Six of these gears work in each small gearbox, three in each of two stages, rolling between a sun and a fixed ring.

- Ring: 60 internal teeth, module 0.3, 20°. Sun: 15 teeth, profile-shifted to suit.
- Each gear turns about a hardened 2.008 mm pin, 5.7 mm from the gearbox axis, on loose needle rollers 1 mm in diameter and 3 mm long.
- Between the carrier's face and a thrust washer there is 3.2 mm. The gear may rub on both, but its teeth must not.
- Worst load: 88 N on the pin, 44 N at each mesh.
- Grease for life.

The yearly need is 18,000.

The pin's radius fixes the size: 9.0 − 5.7 = 3.3 mm of pitch radius, or 22 teeth at module 0.3. Teeth this fine, running on rollers, need a hard surface, so the gear is 16MnCr5: turned, hobbed, carburised, and honed in the bore.

It is 3 mm wide, with 0.1 mm free on each side. The root stress is about 44/(3 × 0.3 × 0.33) = 148 MPa. The bore is 4.012 mm: the pin, two needles and 0.004 mm of play. Nine needles fill the ring, and 0.92 mm of wall is left under the tooth roots.

Both ends slope back from a flat hub face of 5.7 mm diameter, by 0.15 mm at the tips. Only the hub can then touch the carrier or washer. Each tooth is 0.01 mm thinner than nominal, for running play.

CAD program (FreeCAD, mm):

```python
"""Planet gear."""

from math import acos, cos, degrees, pi, radians, sin, tan
import FreeCAD as App
import Part
from FreeCAD import Vector

EDGE = 0.2  # twice the bevel at the bore's ends
SLIP = 0.02  # the blank's radius over the tooth tips, before the teeth are cut
MODULE, PRESSURE_ANGLE = 0.3, 20
THINNING = 0.01  # off each tooth, held to 0.003 and gauged over pins after hardening; flanks run true to 0.01
PLANET_TEETH = 22
PLANET_W = 3
TOOTH_RELIEF = 0.15  # a planet's tooth ends lie back, so that only its hub touches the carrier
PIN_HOLE = 2
PIN_TIGHT = 0.008
PIN_D = PIN_HOLE + PIN_TIGHT
NEEDLE_D = 1
NEEDLE_PLAY = 0.004
PLANET_BORE = PIN_D + 2 * NEEDLE_D + NEEDLE_PLAY


def polar(radius, angle):
    return Vector(radius * cos(radians(angle)), radius * sin(radians(angle)), 0)


def hub_d(teeth):
    """A planet's flat face, just inside its tooth roots."""
    return MODULE * (teeth - 3)


def tip_d(teeth, shift=0):
    return MODULE * (teeth + 2 + 2 * shift)


def flank(teeth, shift=0, thinning=THINNING, addendum=MODULE, dedendum=1.25 * MODULE, steps=2):
    """(radius, angle from the tooth's middle) along an involute, from root to tip."""
    pitch, out = MODULE * teeth / 2, MODULE * shift
    base = pitch * cos(radians(PRESSURE_ANGLE))
    root, tip = pitch + out - dedendum, pitch + out + addendum

    def involute(r):
        roll = acos(min(1, base / r))
        return tan(roll) - roll

    thickness = pi * MODULE / 2 + 2 * out * tan(radians(PRESSURE_ANGLE)) - thinning
    start = max(root, base)
    radii = [root] * (root < base) + [start + (tip - start) * i / steps for i in range(steps + 1)]
    return [(r, degrees(thickness / (2 * pitch) + involute(pitch) - involute(r))) for r in radii]


def toothed(teeth, side, turn=0):
    """The section of a gear, with a tooth at the angle turn."""
    (root, foot), (tip, land) = side[0], side[-1]
    curves = []
    for i in range(teeth):
        at = turn + i * 360 / teeth
        up = [polar(r, at - a) for r, a in side]
        down = [polar(r, at + a) for r, a in reversed(side)]
        curves.extend([
            Part.LineSegment(up[0], up[1]),
            Part.Arc(*up[-3:]),
            Part.Arc(up[-1], polar(tip, at), down[0]),
            Part.Arc(*down[:3]),
            Part.LineSegment(down[-2], down[-1]),
            Part.Arc(down[-1], polar(root, at + 180 / teeth), polar(root, at + 360 / teeth - foot)),
        ])
    return Part.Face(Part.Wire([c.toShape() for c in curves]))


teeth = PLANET_TEETH
width = PLANET_W
thinning = THINNING

hub, blank = hub_d(teeth) / 2, tip_d(teeth) / 2 + SLIP
bore, bevel = PLANET_BORE / 2, EDGE / 2
profile = [(bore + bevel, 0), (hub, 0), (blank, TOOTH_RELIEF), (blank, width - TOOTH_RELIEF), (hub, width),
           (bore + bevel, width), (bore, width - bevel), (bore, bevel), (bore + bevel, 0)]
planet = Part.Face(Part.makePolygon([Vector(x, 0, z) for x, z in profile]))
planet = planet.revolve(Vector(0, 0, 0), Vector(0, 0, 1), 360)
planet = planet.common(toothed(teeth, flank(teeth, 0, thinning)).extrude(Vector(0, 0, width)))

result = planet
Part.show(result)
```
